Under a quadcopter's 1.6 mm deck, the rear landing strut sits 57.6 mm behind the nearest strong point, and the deck alone would bend. A pair of rails, 1,000 a year, must carry that load forward. Along the rail from the hub centre, M2.5 screws pass up at -47.4 (front strut and arm foot), 47.4 (rear arm foot) and 105 (rear strut). Each strut crosses directly under the deck and is 4.4 mm thick and 24 wide. A landing pushes up with 35 N at 105. A battery's side lies 6.9 mm inward of the screw line, with a 1 mm strap round it.

I treat it as a beam on the two forward screws with 35 N on its overhang. Square 8 × 8 bar in 6061-T6 is enough. Its inner face is 4 mm from the screw line, which leaves 1.9 mm to the battery's strap.

The bar is sawn 162.4 mm long and milled from one side. Rebates 4.4 mm deep and 17.2 long, one open at each end of the bar, let the struts lie flat against the deck, with 3.6 mm of metal below them. Between them the top is relieved by 2 mm, except for an 8 mm boss at the middle screw. The rail therefore bears on the deck only under the arm's foot, where the load can go straight up.

Beside that boss the section is 8 wide and 6 deep, and the stress on its forward side is about 1,930 / 48 = 40 MPa, far below yield. The end would lift about 0.6 mm. Three 2.9 mm holes take the screws.

The part in build123d (millimetres):

```python
"""Rail. Lies along y under both struts, which sit in its rebates; z = 0 under the plate."""

import math
from build123d import *

OUTER_SCREW = (55, 12)  # along and across an arm
PLATE_HOLE = 2.9  # M2.5, medium fit
STRUT_T = 4.4
STRUT_W = 24
TRACK = 230
STRUT_YS = (-(OUTER_SCREW[0] + OUTER_SCREW[1]) * math.sqrt(0.5), 105)  # the front strut shares two arm screws
RAIL_W, RAIL_H, RAIL_END, RAIL_PLAY = 8, 8, 5, 0.2  # two rails carry the rear strut's load to the arms' feet
RAIL_BOSS_L, RAIL_RELIEF = 8, 2  # a rail touches the plate only under the rear arm's foot
RAIL_YS = (STRUT_YS[0], -STRUT_YS[0], STRUT_YS[1])  # its three screws
DOWN = (Align.CENTER, Align.CENTER, Align.MAX)

front, boss, rear = RAIL_YS
with BuildPart() as rail:
    with Locations((0, (front + rear) / 2)):
        Box(RAIL_W, rear - front + 2 * RAIL_END, RAIL_H, align=DOWN)
    with BuildSketch():
        Rectangle(RAIL_W, TRACK)
        with Locations((0, boss)):
            Rectangle(RAIL_W, RAIL_BOSS_L, mode=Mode.SUBTRACT)
    extrude(amount=-RAIL_RELIEF, mode=Mode.SUBTRACT)
    with Locations((0, front), (0, rear)):
        Box(RAIL_W, STRUT_W + 2 * RAIL_PLAY, STRUT_T, align=DOWN, mode=Mode.SUBTRACT)
    with Locations(*[(0, y) for y in RAIL_YS]):
        Hole(PLATE_HOLE / 2)

result = rail.part
```
